A Ø28 ball bearing in a robot's elbow drive sits flush in the face of a round aluminium cap, 80 mm across, and must be kept from creeping out under an axial push estimated at 150 N. An Ø18 shaft shoulder passes through, and a Ø45 pulley flange turns only 2.3 mm above the cap's face. The pulley's belt runs out over the cap to the motor, at least 3.8 mm above that face. Two M6 grease screws in the cap, opposite each other on a Ø55 circle, have to stay accessible; the space is dry under a cover, and 400 robots a year need one each.

The 2.3 mm gap decides the form: a flat plate. At 1.5 mm it leaves 0.8 mm below the turning flange. The push lifts the plate off the cap, so it bends between the bearing's edge and the screws, 14 mm further out. Laser-cut mild steel is still stiff enough. Across the weakest line, through the two grease holes, 150 N gives some 820 N mm on 27.8 mm of plate: about 80 MPa on average, and perhaps twice that at the bore's edge, against a yield of 235 MPa. The bore's edge rises by an estimated 0.1 to 0.2 mm. Zinc plating protects the steel.

The bore is Ø25. It covers 1.5 mm of the outer ring's edge all round and clears the shaft's shoulder by 3.5 mm.

Screw heads would not fit under the pulley flange, so the four M3 button screws move out to a Ø56 circle. There their 5.7 mm heads pass 2.6 mm outside the flange. Two of them lie under the belt: button heads, 1.65 mm high on the 1.5 mm plate, clear it by 0.6 mm, where the 3 mm heads of cap screws would touch it. Each takes about 40 N of the push. The plate grows to Ø66 to hold them, and two 6.6 mm holes leave the grease screws open.

The part in FreeCAD (millimetres):

```python
"""Bearing retainer."""

import math
import FreeCAD as App
import Part
from FreeCAD import Vector

CLEAR = {2.5: 2.7, 3: 3.4, 4: 4.5, 5: 5.5, 6: 6.6, 8: 9, 10: 11, 12: 13.5}


def polar(r, angle):
    return r * math.cos(math.radians(angle)), r * math.sin(math.radians(angle))


def circle_of(d, count, start=None):
    return [polar(d / 2, (180 / count if start is None else start) + 360 * k / count) for k in range(count)]


RETAINER_D, RETAINER_BORE, RETAINER_T = 66, 25, 1.5
RETAINER_SCREWS = circle_of(56, 4)
CAP_PORTS = circle_of(55, 2, 0)  # grease inlet and outlet of J3, under the arm cover


def pierced(shape, d, spots):
    holes = [Part.makeCylinder(d / 2, RETAINER_T + 2, Vector(x, y, -1)) for x, y in spots]
    return shape.cut(holes)


blank = Part.makeCylinder(RETAINER_D / 2, RETAINER_T)
blank = pierced(blank, RETAINER_BORE, [(0, 0)])
blank = pierced(blank, CLEAR[6], CAP_PORTS)

result = pierced(blank, CLEAR[3], RETAINER_SCREWS)
Part.show(result)
```
